A drone's flight board carries a gyro that must be shielded from shaking: the arms swing at 22 to 27 Hz and the rotors turn at 35 Hz and above. The board, 66 x 76 mm and about 30 g with its parts, stands on four soft dampers of 0.3 N/mm each, with M3 threads at ±28.5 and ±33 mm from its centre, but alone it is too light for them. Add what is needed between dampers and board to bring the mount below 20 Hz, without taking more floor than the board does, for 200 drones a year.

Four dampers give 1.2 N/mm. With the board's 30 g alone, the mount would swing at √(1,200 / 0.03) / 2π = 32 Hz, between the arms and the rotors. To get below 20 Hz it needs at least 76 g in all.

Steel gives that mass in little height. A plate of 66 x 76 x 1.5 mm weighs 59 g and brings the mount to √(1,200 / 0.089) / 2π = 18 Hz. Aluminium would have to be nearly three times as thick.

The 18 Hz holds for straight shaking only, and would not shield the gyro from the arms. A mount calms only what is faster than √2 times its own swing, here 26 Hz; shaking at 22 Hz it makes up to 2.4 times as large. In tilt, which a gyro feels, the dampers stand 1.5 times as far out as the plate's radius of gyration (28.5 against 19 mm), so on these dampers the mount would rock at 1.5 x 18.5 = 28 Hz or more: over the limit, and beside the arms. Softer dampers are therefore asked of their designer, of 0.07 N/mm each and with the same threads; the need is met only with them. With this plate the mount then swings at √(280 / 0.089) / 2π = 8.9 Hz. Plate and board lie some 12 mm above the dampers' middle and sway as they rock, which raises the factor of 1.5 to 1.7. So the mount rocks at 1.7 x 8.9 = 15.1 Hz, below the 22 / √2 = 15.6 Hz that the arms call for.

These dampers sink 3.1 mm under the weight at rest. At full thrust with an empty tank, 480 N on 13.6 kg, they carry 480 / (13.6 x 9.81) = 3.6 times as much and sink 11.2 mm. They are asked for with at least 12 mm of free travel, where those of 0.3 N/mm have 7 mm, and so stand about 5 mm taller, for which there is room under the board's cover. A thicker plate on the stiffer dampers would not do: even without the sway it would have to swing at 15.6 / 1.5 = 10.4 Hz, and would then sink them by 8.3 mm at full thrust.

The plate has the board's own outline, with 3 mm corners, so it takes no more floor. Four 3.4 mm holes let the board's screws pass through into the dampers, and no further fixing is needed. On each screw a nylon washer of 0.5 mm lies between plate and board, and keeps the solder joints off the steel, which would short them; nothing under the board may stand out as far as that. It is laser-cut from DC01, tumbled, and zinc-plated against damp. The model below holds only the plate; the dampers and the nylon washers are pieces of their own.

The part in CadQuery (millimetres):

```python
"""Inertia plate. Its mass tunes the dampers under the gyro below the rotors' speed."""

import cadquery as cq

CLEAR = {3: 3.4, 4: 4.5, 5: 5.5}       # clearance holes
BOARD_CORNER = 3
FLIGHT_BOARD = (66, 76)
FLIGHT_HOLES = (28.5, 33)
INERTIA_T = 1.5


def corners(x, y):
    return [(x, y), (-x, y), (-x, -y), (x, -y)]


size = FLIGHT_BOARD
thick = INERTIA_T
corner = BOARD_CORNER
holes = corners(*FLIGHT_HOLES)
hole_d = CLEAR[3]

result = (
    cq.Workplane("XY")
    .rect(*size)
    .extrude(thick)
    .edges("|Z")
    .fillet(corner)
    .faces(">Z")
    .workplane(origin=(0, 0, thick))
    .pushPoints(holes)
    .hole(hole_d)
)
```
